Each rotor of a spraying drone has its speed controller directly under the motor. Design the cover over that board, which also carries the motor. IP65; 6,000 a year.

Datum: the flat floor's top face, on the rotor's axis, x outward.
- Board: x −79 to 37, top at 4.1. It is 52.5 wide from x = −71 to −23, 34 behind that and 39 ahead of it, which leaves room for bosses round the screws. Behind x = −42 its parts stand 13 mm above it.
- Motor: 68 mm flange seated at 19, with a 30 mm pilot 2.5 deep and an O-ring 30 × 1.5 round it. Its turning shaft reaches down to 13, through bearings that aren't watertight.
- Four M4 screws at (±16, ±25.5) come up through floor and cover into the motor. They carry 142 N of lift and 5.5 N m.
- Two M4 screws enter from below at (−77.5, ±23.5).
- Three motor leads at x = −28, 9 mm apart, in a rubber grommet for a 7 × 25 slot.
- Gasket: 2 mm sponge, squeezed to 1.3.
- The motor's bell, 88.6 across, spins from 26 up.

A thin box with bosses, wanted 6,000 times a year, is a die casting: A380 with 2.4 mm walls and 2° of draft.

The motor screws must not lean on sponge. So a land round each screw stands on the floor, metal on metal, while the rim stays 1.3 mm higher and sets the gasket's squeeze. The gasket can run inside the lands, which leaves the screws outside the seal.

Water can pass the motor's bearings, so the roof is closed beneath them. A well, 27 mm across, ends 0.7 mm under the shaft, and its 2 mm floor still clears the board by 6 mm. A recess round the pilot takes the O-ring.

The plain ceiling leaves 12.5 mm over the board, too little for the tall parts. Behind the motor the roof therefore rises by 1.5 mm, still well under the spinning bell. The two rear holes are cored, then drilled and tapped M4.

CAD program (CadQuery, mm):

```python
"""Pod housing. z = 0 lies 21.02 mm under the floor's top face."""

import math
import cadquery as cq

TAP_DRILL = {3: 2.5, 4: 3.3, 5: 4.2, 6: 5}
CLEAR = {3: 3.4, 4: 4.5}
SHEET_THIN = 1.52
CAST_DRAFT = 2
DECK_Z = 19.5
POD_FROM, POD_TO, POD_W, POD_CHAMFER, POD_CORNER, POD_WALL, POD_TOP = -84, 42, 60, 12, 6, 2.4, 40
FLOOR_TOP = DECK_Z + SHEET_THIN
GASKET_GAP = 1.3
LAND_R = 3.3
POD_RIM = FLOOR_TOP + GASKET_GAP
MOTOR_SCREWS = [(x, y) for x in (-16, 16) for y in (-25.5, 25.5)]
FLOOR_SCREWS = [(-77.5, -23.5), (-77.5, 23.5)]
POD_BOSS = 11
PANEL_HIGH, PANEL_INSET, PANEL_TO = 1.5, 2, -24  # the raised top behind the motor
WELL_Z, WELL_D, WELL_WALL = 33.3, 27, 2  # the roof is closed under the motor's bearings
RING_SEAT = (34.4, 1.15)
PHASE_X = -28
PHASE_PITCH = 9
PHASE_SLOT = 7
BASE_D = 68
BASE_PILOT = 30
BASE_FOOT = 37.5


def turned(profile):
    """A solid of revolution about z from (radius, z) corners."""
    return cq.Workplane("XZ").polyline(profile).close().revolve(360, (0, 0, 0), (0, 1, 0))


def drafted(sketch, start, end, angle=0):
    """The sketch at height start, drawn in by the angle on its way to end."""
    return cq.Workplane("XY", origin=(0, 0, start)).placeSketch(sketch).extrude(end - start, taper=angle)


def pod_outline(inset=0.0):
    half = POD_W / 2 - inset
    start, end = POD_FROM + inset, POD_TO - inset
    corner = POD_CHAMFER - (2 - math.sqrt(2)) * inset  # keeps the wall even along the chamfer
    corners = [(start, -half), (end - corner, -half), (end, corner - half), (end, half - corner), (end - corner, half), (start, half)]
    return cq.Sketch().polygon([*corners, corners[0]]).vertices().fillet(POD_CORNER - inset).reset()


FLOOR_SCREW_DEEP, FLOOR_HOLE_DEEP = 9.5, 14


def screw_pads(r):
    """A pad of that radius round each screw, run out through the wall."""
    pads = (
        cq.Sketch()
        .push([(x - 6, y + math.copysign(6, y)) for x, y in FLOOR_SCREWS])
        .rect(12 + 2 * r, 12 + 2 * r)
        .reset()
        .vertices()
        .fillet(r)
        .reset()
    )
    for x, y in MOTOR_SCREWS:
        pads = pads.push([(x, 1.5 * y)]).slot(abs(y), 2 * r, angle=90).reset()
    return pads


def pod_room(grow=0.0):
    """The inside of the housing at its rim, less the screw bosses."""
    return pod_outline(POD_WALL + grow).face(screw_pads(POD_BOSS / 2 + grow), mode="s")


def behind_motor(sketch, inset):
    return (
        sketch.circle(BASE_D / 2 + 0.6 + inset, mode="s")
        .push([(PANEL_TO - 3 * inset + 50, 0)])
        .rect(100, 100, mode="s")
        .reset()
    )


ceiling, pilot = POD_TOP - POD_WALL, BASE_PILOT / 2 + 0.15

housing = (
    drafted(pod_outline(), POD_RIM, POD_TOP, CAST_DRAFT)
    .faces(">Z")
    .edges()
    .chamfer(1)
    .union(drafted(behind_motor(pod_outline(PANEL_INSET), 0), POD_TOP, POD_TOP + PANEL_HIGH, 2 * CAST_DRAFT))
    .cut(drafted(pod_room(), POD_RIM, ceiling, CAST_DRAFT + 0.5))
    .cut(drafted(behind_motor(pod_room(1.2), 1.8), ceiling, ceiling + PANEL_HIGH, 2 * CAST_DRAFT))  # room for the capacitors
)

# lands
housing = housing.union(drafted(screw_pads(LAND_R).face(pod_outline(), mode="i"), FLOOR_TOP, POD_RIM))

housing = housing.union(
    turned([(0, WELL_Z - WELL_WALL), (WELL_D / 2 + WELL_WALL - 0.5, WELL_Z - WELL_WALL), (pilot + WELL_WALL + 1.5, ceiling), (0, ceiling)])
).cut(
    turned([(0, WELL_Z), (WELL_D / 2, WELL_Z), (pilot, BASE_FOOT - 0.3), (pilot, POD_TOP), (0, POD_TOP)])
)

motor_hole = turned([(0, FLOOR_TOP), (CLEAR[4] / 2, FLOOR_TOP), (CLEAR[4] / 2, POD_RIM), (CLEAR[4] / 2 + 0.35, POD_TOP), (0, POD_TOP)])
for x, y in MOTOR_SCREWS:
    housing = housing.cut(motor_hole.translate((x, y, 0)))

top = cq.Workplane("XY", origin=(0, 0, POD_TOP))
housing = housing.cut(
    top.center(PHASE_X, 0).slot2D(2 * PHASE_PITCH + PHASE_SLOT, PHASE_SLOT, 90).extrude(-POD_WALL)
).cut(
    top.circle(RING_SEAT[0] / 2).extrude(-RING_SEAT[1])
)

drill = TAP_DRILL[4] / 2
tapped = turned([(0, 0), (4 / 2, 0), (4 / 2, FLOOR_SCREW_DEEP), (drill, FLOOR_SCREW_DEEP), (drill, FLOOR_HOLE_DEEP - 0.6 * drill), (0, FLOOR_HOLE_DEEP)])  # M4
for x, y in FLOOR_SCREWS:
    housing = housing.cut(tapped.translate((x, y, FLOOR_TOP)))

result = housing
```
